Sixty shafts a year are needed for robot joints in which motor, gear input and brake turn together at up to 2,525 rpm and pass at most 3 N m, while a fixed-length cable tube of 17 mm runs through the middle. From the joint's output face, the shaft carries a 22 mm lip seal at 9 to 13 mm, a wave generator with 24 mm bore at 14.5 to 26, a 25 mm lip seal at 34.5 to 38.5, a 25 mm bearing at 41 to 48, a motor rotor with 28.56 mm bore, to be bonded, at 52 to 70, a second 25 mm bearing at 79 to 86, and a brake hub with 24 mm bore from 86 to 105, held by an M4 set screw at 102.5.

The cable tube sets the bore: 19 mm, for 1 mm of air all round. Torque hardly matters. At 3 N m the 24 mm seat sees about 2 MPa, so thin walls will do, down to 1.5 mm under the first seal.

The diameters rise from both ends to a collar of 32.5 mm between front bearing and rotor. Seal, wave generator and front bearing slide on from one end; rotor, rear bearing and brake hub from the other. The rotor stops against the collar. The rear bearing stops against the end of the 28.5 mm rotor seat, and the brake hub backs it.

Fits follow the job: 24.03 mm for a press fit in the wave generator, 25.01 for the bearings, 23.96 so that the brake hub slides off for service. On a plain round seat the hub would still jam: its set screw raises a burr, and there is only 0.02 mm of air all round. So the seat has a flat under the screw, 0.5 mm deep and running from 100 mm to the shaft's end. The burr stays below the hub's bore, and 2 mm of wall is left.

42CrMo4 is turned and drilled from bar, and the flat is milled. The seats are then ground, because seal lips wear on turned marks and the bearings need hundredths.

The model, in CadQuery:

```python
"""Large rotor shaft."""

import cadquery as cq


class LARGE:
    inner_seal = (22, 28, 4)
    gear = (14, 41)
    wave = 26
    front = 48
    bearing = (25, 37, 7)
    stator = (49, 73)
    rotor_seat = 28.5
    wall = 86
    brake = 100
    board_z = 108
    bore = 19


def seal_floor(m):
    """The floor of the output flange's pocket, whose seal keeps the gear's grease out of the hollow shaft."""
    return m.gear[0] - m.inner_seal[2] - 1


def rotor_span(m):
    return m.stator[0] + 3, m.stator[1] - 3


def shaft_steps(m):
    """(diameter, up to): inner seal, wave generator, front bearing, its shoulder, collar, rotor, rear bearing, brake hub."""
    d = m.bearing[0]
    return [(m.inner_seal[0], m.gear[0] + 0.5), (d - 0.97, m.wave), (d + 0.01, m.front), (m.rotor_seat, m.front + 1.5), (m.rotor_seat + 4, rotor_span(m)[0]), (m.rotor_seat, m.wall - m.bearing[2]),
            (d + 0.01, m.wall - 0.3), (d - 1.04, m.board_z - 3)]


m = LARGE
HUB_FLAT = 0.5  # depth of the flat under the brake hub's set screw

steps, low = shaft_steps(m), seal_floor(m) + 0.5
profile = [(m.bore / 2, low)]
for k, (d, high) in enumerate(steps):
    rising, falling = k < 3, k > 4
    profile += [(d / 2 - 0.2, low), (d / 2, low + 0.7)] if rising else [(d / 2, low)]
    profile += [(d / 2, high - 0.3), (d / 2 - 0.3, high)] if falling else [(d / 2, high)]
    low = high
profile.append((m.bore / 2, low))

shaft = cq.Workplane("XZ").polyline(profile).close().revolve(360, (0, 0), (0, 1))

# open to the shaft's end, so that the hub slides off over the screw's burr
flat = (
    cq.Workplane("XY", origin=(HUB_FLAT - steps[-1][0] / 2, 0, m.brake))
    .box(2, 10, 10, centered=(False, True, False))
    .translate((-2, 0, 0))
)

result = shaft.cut(flat)
```
